- Holds the thrust bearings of a ball screw at the motor end of an enclosed slide. Datum: x inward from the block's outer face, y from the screw, z from the slide's underside; screw at z 45.5.
- Base: seat at z 18, M6 threads at x 21 and 39, y ±34; 5 mm dowels 8 high at x 9, y ±34. Their spacing varies slightly; the one at -y is the reference.
- Bearing pair: 32 outside, x 4 to 22. Seal behind it: 26 x 4. Screw: 20.
- Retainer: 32 spigot, four M4 on a 44 circle, at 45° to y. Motor plate: M6 at y ±44, z 30.5 and 60.5.
- Stop buffers: M6 studs at x 48, y ±42, z 56; 5 kN each.
- Covers: underside z 79.5, top 83, slot 56 wide. Strip clamp: M4 at x 9.8, y ±41.
- Room: x 0 to 49, y ±74, less the base's shoulders (from y ±62 outward, up to z 21) and 3 mm bevels in the covers' upper corners.
- Screw thrust 3 kN. 600 a year.

One block has to hold bearing, seal, buffers and plate in line, so I mill it from 6061 and bore both seats from the outer face. The 32 mm bore stops at x 22 on a shoulder 2.5 mm wide, which takes the inward thrust. The 26 mm seal seat follows, then a 24 mm hole for the screw.

The body is 104 mm wide. A neck of 55.6 mm fills the slot between the covers, and the shoulders beside it support them.

A buffer hit pushes 10 kN at 38 mm above the seat. Tipping about the outer edge, the inner bolts each see 380,000 x 39/(2 x (21² + 39²)) = 3.8 kN, which M6 can hold. The dowels take the shear: 10,000/(2 x 5 x 7) = 143 MPa on the aluminium.

The -y dowel has a round hole. The other has a slot 5.5 x 5.02 along y, which takes up spacing but still resists the push. A top pocket 18 mm deep saves about 50 g.

The part in CadQuery (millimetres):

```python
"""Drive block."""

import cadquery as cq

AXIS_Z = 45.5
BODY_H = 83
EDGE = 0.5
SEAT_Z = 18  # rails and bearing blocks
SLOT_Y = 28
ROOF_T = 3.5
COVER_PLAY = 0.2
CLAMP_L = 19
CLAMP_SCREW_Y = 41
CLAMP_PLAY = 0.3
BEARING = (15, 32, 9)  # 7002: bore, outside, width
SEAL = (20, 26, 4)
SPIGOT_L = 4.8
RETAINER_PCD = 44
RETAINER_GAP = 0.8  # under its flange, so that the screws clamp the outer rings whatever their width
BLOCK_L = 48
BLOCK_Y = 52
BLOCK_CORE_D = 24
BLOCK_POCKET_X, BLOCK_POCKET_L, BLOCK_POCKET_W, BLOCK_POCKET_DEPTH, BLOCK_POCKET_R = 32, 24, 46, 18, 5.5
BLOCK_BOLT_X, BLOCK_BOLT_Y, BLOCK_BOLT_GRIP = (21, 39), 34, 45
DOWEL_D = 5
DOWEL_L = 16
DOWEL_X = 9
DOWEL_SLOT_L, DOWEL_SLOT_W = 5.5, 5.02  # for the second dowel of the pair
PLATE_SCREW_Y, PLATE_SCREW_DZ = 44, 15
BUFFER_Y = 42
BUFFER_Z = 56
PITCH = {4: 0.7, 6: 1}
TAP_DRILL = {4: 3.3, 6: 5}
CLEARANCE = {4: 4.5, 6: 6.6}
COUNTERBORE = {4: 8, 6: 11}
DEPTH = {"plate": 14.5, "clamp": 10, "retainer": 9, "buffer": 11.5}  # tapped depths
BOTH = (-1, 1)
ROOF_Z = BODY_H - ROOF_T
BLOCK_NECK_Y = SLOT_Y - COVER_PLAY
PAIR_X = SPIGOT_L - RETAINER_GAP
PAIR_END_X = PAIR_X + 2 * BEARING[2]
SEAL_END_X = PAIR_END_X + 1 + SEAL[2]

CLAMP_X = CLAMP_PLAY + CLAMP_L / 2
BLOCK_BOLTS = [(x, s * BLOCK_BOLT_Y) for x in BLOCK_BOLT_X for s in BOTH]
BUFFERS = [(s * BUFFER_Y, BUFFER_Z) for s in BOTH]
DOWEL_DEPTH = DOWEL_L / 2 + 1


def tap(places, size, depth):
    """Blind threads, drilled two pitches deeper."""
    return places.cboreHole(TAP_DRILL[size], size, depth, depth + 2 * PITCH[size])


def seat(place, d, depth):
    """A bore with its lead-in."""
    return place.cskHole(d, d + 2 * EDGE, 90, depth)


def mirrored(half):
    """An outline from its right half."""
    return half + [(-u, v) for u, v in reversed(half)]


def facing_back(x):
    """A workplane on the spindle axis, square to the travel."""
    return cq.Workplane(cq.Plane((x, 0, AXIS_Z), (0, -1, 0), (-1, 0, 0)))


roof = cq.Workplane("XY", origin=(0, 0, ROOF_Z))
front = facing_back(0)
end = cq.Workplane("YZ", origin=(BLOCK_L, 0, 0))

# Its neck fills the slot between the side covers, under the strip's clamp.
block = (
    cq.Workplane("YZ")
    .polyline(mirrored([(BLOCK_Y, SEAT_Z), (BLOCK_Y, ROOF_Z), (BLOCK_NECK_Y, ROOF_Z), (BLOCK_NECK_Y, BODY_H)]))
    .close()
    .moveTo(0, AXIS_Z)
    .circle(BLOCK_CORE_D / 2)
    .extrude(BLOCK_L)
)

# Pocket, bolts and threads; x runs inward from the face on the motor plate.
pocket = (
    cq.Workplane("XY", origin=(BLOCK_POCKET_X, 0, BODY_H))
    .rect(BLOCK_POCKET_L, BLOCK_POCKET_W)
    .extrude(-BLOCK_POCKET_DEPTH)
    .edges("|Z")
    .fillet(BLOCK_POCKET_R)
)
block = block.cut(pocket)
block = (
    block.copyWorkplane(roof)
    .pushPoints(BLOCK_BOLTS)
    .cboreHole(CLEARANCE[6], COUNTERBORE[6], ROOF_Z - SEAT_Z - BLOCK_BOLT_GRIP)
)
block = tap(block.copyWorkplane(roof).pushPoints([(CLAMP_X, s * CLAMP_SCREW_Y) for s in BOTH]), 4, DEPTH["clamp"])
block = tap(block.copyWorkplane(front).rarray(2 * PLATE_SCREW_Y, 2 * PLATE_SCREW_DZ, 2, 2), 6, DEPTH["plate"])
block = tap(block.copyWorkplane(end).pushPoints(BUFFERS), 6, DEPTH["buffer"])

# A reamed hole locates the piece. A slot along y, in line with it, stops it turning and takes up the dowels' distance.
# The first dowel is the reference, at -y.
dowel_hole = cq.Workplane(cq.Plane((DOWEL_X, -BLOCK_BOLT_Y, SEAT_Z), (1, 0, 0), (0, 0, -1)))
dowel_slot = cq.Workplane("XY", origin=(DOWEL_X, BLOCK_BOLT_Y, SEAT_Z))
block = seat(block.copyWorkplane(dowel_hole), DOWEL_D, DOWEL_DEPTH)
block = block.copyWorkplane(dowel_slot).slot2D(DOWEL_SLOT_L, DOWEL_SLOT_W, 90).cutBlind(DOWEL_DEPTH)
block = (
    block.copyWorkplane(dowel_slot)
    .slot2D(DOWEL_SLOT_L + 2 * EDGE, DOWEL_SLOT_W + 2 * EDGE, 90)
    .cutBlind(EDGE, taper=45)
)

# Bearing pair, seal and retainer
block = seat(block.copyWorkplane(front), BEARING[1], PAIR_END_X)
block = seat(block.copyWorkplane(facing_back(PAIR_END_X)), SEAL[1], SEAL_END_X - PAIR_END_X)
block = tap(block.copyWorkplane(front).polarArray(RETAINER_PCD / 2, 45, 360, 4), 4, DEPTH["retainer"])

result = block
```
